The door of an electrical cabinet is a pan of 1.5 mm sheet, 450 mm wide. Its hinge-side flange has no lip and is notched to half its depth at three hinges, 413 mm apart. A stiffener on the inside of the skin must keep this side straight.

- Length available between the door's end flanges: 993 mm.
- Sideways: the hinges take the first 21 mm from the door's hinge-side edge. A label begins 168 mm from that edge.
- Depth: with the door shut, the edge of a guard's flange lies 21.5 mm behind the skin's inner face. An earth lead 4.8 mm thick must lie loose between stiffener and guard.
- Load: 80 N square to the door, midway between two hinges, with less than 1 mm of bending.
- The part is in view whenever the door is open.
- Quantity: 400 a year.

Depth gives stiffness, but here the earth lead limits it. A channel 14 mm deep leaves 7.5 mm to the guard's flange, so the 4.8 mm lead has 2.7 mm to spare.

The channel is a laser-cut strip of 1.5 mm DC01 with two folds, 28 mm wide. Its legs stand on the skin and hold the web away from it, where the metal does most against bending. Its second moment of area is about 1,400 mm⁴; the flat skin has 127 mm⁴ over its whole 450 mm width. With 80 N midway between hinges, the channel alone bends 80 x 413³ / (48 x 210,000 x 1,400) = 0.4 mm.

It sits 23 mm in from the hinge-side edge, 2 mm clear of the hinges' zone. At 950 mm long it passes all three hinges and stops 21.5 mm short of each end flange. It is tack welded to the skin and powder coated with the door.

The part in build123d (millimetres):

```python
"""Door stiffener, built web down: z = 0 is the web's outer face, and the legs' ends, at z = 14, meet the door's skin."""

from build123d import *

SHEET = 1.5
STIFFENER_WIDTH = 28
STIFFENER_DEPTH = 14
STIFFENER_LENGTH = 950
SIDES = (-1, 1)


def mirrored(points):
    """The right half of an outline, completed by its left half."""
    return [(-x, y) for x, y in reversed(points)] + points


def folded(line, thick, grow=0, radius=None):
    """The section of a strip folded along its middle line, which has this radius; grow adds a skin to both faces."""
    spots = [Vector(p) for p in line]
    ways = [(b - a).normalized() for a, b in zip(spots, spots[1:])]
    pairs = list(zip(ways[:1] + ways, ways + ways[-1:]))
    half = thick / 2 + grow
    mitres = [Vector(0, 0, 1).cross(a + b) * (half / (1 + a.dot(b))) for a, b in pairs]
    with BuildSketch() as section:
        Polygon(*[p - m for p, m in zip(spots, mitres)], *[p + m for p, m in zip(spots, mitres)][::-1], align=None)
        for spot, mitre, (a, b) in list(zip(spots, mitres, pairs))[1:-1]:
            inward = mitre if a.cross(b).Z > 0 else -mitre
            for side in SIDES:
                fillet(section.vertices().sort_by_distance(spot + inward * side)[0], (radius or 1.5 * thick) - side * half)
    return section.sketch


leg = (STIFFENER_WIDTH - SHEET) / 2
with BuildPart() as stiffener:
    channel = folded(mirrored([(leg, SHEET / 2), (leg, STIFFENER_DEPTH)]), SHEET)
    extrude(Plane.XZ * channel, STIFFENER_LENGTH / 2, both=True)

result = stiffener.part
```
